- Swivel pin of the front caster on a floor robot. It stays in the caster and turns in the chassis.
- Datum: the roof of the caster's pocket; heights upward.
- Caster bowl: acetal, with a blind bore 3.94 mm wide from 0 down to -7.2 mm. The bowl's top bears on the pocket's roof, so the pin takes no weight.
- Chassis: plastic bore from 0 to 9 mm, 4.3 mm wide at the bottom and 4.1 mm at the top.
- Keeper: a rubber ring, 3 mm inside and 0.7 mm thick, rides on the pin with its middle at 9.7 mm. The owner must be able to pull the caster out and push it back by hand.
- Load: about 15 N sideways, 21 mm below the datum, when the wheel hits an edge.
- Damp dust from mopping.
- 300,000 a year.

The sideways knock decides the diameter. 15 N at 21 mm bends the pin with 315 N mm at the pocket's roof. A 4 mm pin has a section modulus of 6.3 mm³, so it sees 50 MPa, which is easy for soft steel.

At 300,000 a year the pin is cold-headed from wire, 19.6 mm long, with almost no waste. Its groove and the knurl on its lower end are rolled. Zinc plating keeps rust off.

The lower 7.2 mm is pressed into the bowl, where the knurl stops it from turning. The rest runs in the chassis with 0.1 to 0.3 mm of play.

The groove is 1.2 mm wide and 3.2 mm across at its floor. The ring in it stands out a few tenths beyond the bore, enough to hold the caster's weight but not a firm pull. A 0.6 mm chamfer at the top helps ring and pin go in.

CAD program (OpenSCAD, mm):

```openscad
// Caster stem. Heights are from the floor: the roof of the caster's pocket is at z = 33. The knurl, where it stands in the bowl, is not drawn.

$fn = 96;

CASTER_BOSS_Z = 42;
STEM_D = 4;
STEM_Z = [25.8, 45.4];
KEEPER_Z = CASTER_BOSS_Z + 0.7;

GROOVE_D = 3.2;
GROOVE_Z = [KEEPER_Z - 0.6, KEEPER_Z + 0.6];

STEM_PROFILE = [
    [0, STEM_Z[0]],
    [STEM_D / 2 - 0.3, STEM_Z[0]],
    [STEM_D / 2, STEM_Z[0] + 0.3],
    [STEM_D / 2, GROOVE_Z[0]],
    [GROOVE_D / 2, GROOVE_Z[0]],
    [GROOVE_D / 2, GROOVE_Z[1]],
    [STEM_D / 2, GROOVE_Z[1]],
    [STEM_D / 2, STEM_Z[1] - 0.6],
    [STEM_D / 2 - 0.6, STEM_Z[1]],
    [0, STEM_Z[1]]
];

rotate_extrude() polygon(STEM_PROFILE);
```
